- Backbone of a plastic rail that carries a bicycle battery. It passes the load to two M5 frame bolts.
- Datum: lock-bolt axis, top of the rail's floor; distances tailward.
- Trough for it: 39 mm wide, from -10.6 to 294. The pack passes 7.3 mm above the floor.
- Frame bolts 64 mm apart; their place differs by 25 mm between frames. The rail's floor is open for them round 48, 112, 176 and 240.
- M3 screws come up through the floor 12 mm off centre at 16, 144 and 272.
- Rubber buffers for a 4 mm hole in 3 mm plate: 12 mm off centre at 80 and 208.
- An 8 mm lock bolt enters at 0, with 500 N along the rail.
- Shock: 55 N upward at each of 44, 106, 168 and 230.
- Spray and road salt.
- 20,000 a year.

The section is constant and the holes all go one way, so an extruded 6063-T6 channel is sawn to 293 mm, then slotted, drilled and tapped in one set-up. The alloy resists corrosion well and is left bare.

The buffers fix the web at 3 mm. Flanges 2 mm thick rise to 6.5 mm, 0.8 mm below the pack. Beside a slot they raise the second moment of area from 74 to 217 mm⁴, so the ends deflect about a third as much.

Two slots of 35 × 5.3 mm, round 112 and 176, give the bolts 29.7 mm of travel, which covers the 25 mm. With the bolts at the slots' tail end, the shock bends the channel by 55 × (83 + 21) = 5,700 Nmm, or 121 MPa at the flanges' edge. The alloy yields at about 170 MPa. The floor's openings round 48 and 240 get no slots: they would let the rail be bolted by the last pair, where the shock gives up to 55 × (147 + 85 + 23) = 14,000 Nmm, or 296 MPa, and bends the channel for good.

The lock hole is 8.6 mm, 10 mm from the end. At 500 N the bolt bears on its edge with 500 / (8 × 3) = 21 MPa.

The part in build123d (millimetres):

```python
"""Stiffener. y = 0 is its nose end, 10 mm ahead of the lock-bolt axis; the y values below count from 36 mm ahead of that end."""

from build123d import *

LOCK_Y = 46
SLOT, SLOT_YS = (35, 5.3), [94 + 64 * k for k in range(4)]
STIFFENER, STIFFENER_Y, WEB, FLANGE, LOCK_HOLE = (38, 293, 6.5), 36, 3, 2, 8.6
STIFFENER_SCREWS = [(s * 12, y) for s in (1, -1) for y in (62, 190, 318)[::s]]
BUFFERS = [(s * 12, y) for s in (1, -1) for y in (126, 254)[::s]]
BUFFER_HOLE = 4


def outline(corners, inset=0):
    """A polygon, rounded at the corners that have a radius."""
    turn = sum(a[0] * b[1] - a[1] * b[0] for a, b in zip(corners, corners[1:] + corners[:1]))
    with BuildSketch() as shape:
        Polygon(*[c[:2] for c in corners[:: 1 if turn > 0 else -1]], align=None)
        for u, v, radius in (c for c in corners if len(c) == 3):
            fillet(shape.vertices().sort_by_distance((u, v, 0))[0], radius)
        if inset:
            offset(amount=-inset, kind=Kind.INTERSECTION)
    return shape.sketch


def both_sides(half):
    return half + [(-u, *rest) for u, *rest in half[::-1] if u]


CHANNEL = both_sides([(STIFFENER[0] / 2, 0), (STIFFENER[0] / 2, STIFFENER[2]), (STIFFENER[0] / 2 - FLANGE, STIFFENER[2]), (STIFFENER[0] / 2 - FLANGE, WEB)])

with BuildPart() as bar:
    with BuildSketch(Plane.XZ):
        add(outline(CHANNEL))
    extrude(amount=-STIFFENER[1])
    with BuildSketch(), Locations((0, -STIFFENER_Y)):
        with Locations(*[(0, y) for y in SLOT_YS[1:3]]):  # the middle pair; bolted by an outer one, the bar would bend in a shock
            SlotOverall(*SLOT, rotation=90)
        with Locations((0, LOCK_Y)):
            Circle(LOCK_HOLE / 2)
        with Locations(*BUFFERS):
            Circle(BUFFER_HOLE / 2)
        with Locations(*STIFFENER_SCREWS):
            Circle(1.5)  # M3
    extrude(amount=WEB, mode=Mode.SUBTRACT)

result = bar.part
```
